- Job: closes the lower end of a therapy trainer's telescopic column, anchors its gas spring and carries its lower stop.
- Datum: the column's axis, x and y square to its walls.
- Column tube: 50 × 50 mm steel, 2.5 mm wall, 5 mm outer corners. The joint is permanent and is powder-coated afterwards.
- Gas spring: M5 stud, 11 mm long, at (9.5, −9.5), under a 10 mm collar that stands on the upper face. Its nut is 6.2 mm high.
- Four cables, up to 4.5 mm thick, pass at (−5, 5). The 42 mm square rubber stop above has an 18 mm hole there, and the cables should touch only rubber.
- Load: 120 N from the extended spring, about 150 N from the compressed one; up to 250 N in all when the column rests on its stop.
- Indoor use. 300 a year.

The floor has to hold a stud, let cables through and be welded to a steel tube, so it is a flat piece of mild steel, laser-cut and tumbled.

- **Outline:** 49 mm square with 5 mm corners. That leaves a 0.5 mm step all round the 50 mm tube, where the weld seam lies.
- **Thickness:** 3 mm. It leaves 8 mm of the stud below, enough for the 6.2 mm nut, and carries 250 N over a 45 mm opening easily.
- **Cable hole:** 21 mm, against 18 mm in the rubber above. The steel edge stands back 1.5 mm all round, so a moving cable rubs on the rubber.
- **Stud hole:** 5.5 mm, well covered by the 10 mm collar. Some 7 mm of steel remains between the two holes.

Both holes are plain, so the laser finishes the piece and nothing is drilled.

CAD program (CadQuery, mm):

```python
"""Column floor."""

import cadquery as cq

PLATE_T = 3.04
TUBE = 50
TUBE_R = 5
LOOM_AT = (-5, 5)
LOOM_HOLE_D = 18
GAS_AT = (9.5, -9.5)
CLEARANCE = {3: 3.4, 4: 4.5, 5: 5.5, 6: 6.6, 8: 9}


def column_washer(size, loom_d, rod_d):
    """With holes for the cables and for the gas spring's rod."""
    width, depth, radius = size
    washer = (
        cq.Workplane("XY")
        .rect(width, depth)
        .extrude(PLATE_T)
        .edges("|Z")
        .fillet(radius)
    )
    for at, d in ((LOOM_AT, loom_d), (GAS_AT, rod_d)):
        washer = washer.cut(cq.Workplane("XY").moveTo(*at).circle(d / 2).extrude(PLATE_T))
    return washer


def column_floor():
    return column_washer((TUBE - 1, TUBE - 1, TUBE_R), LOOM_HOLE_D + 3, CLEARANCE[5])


result = column_floor()
```
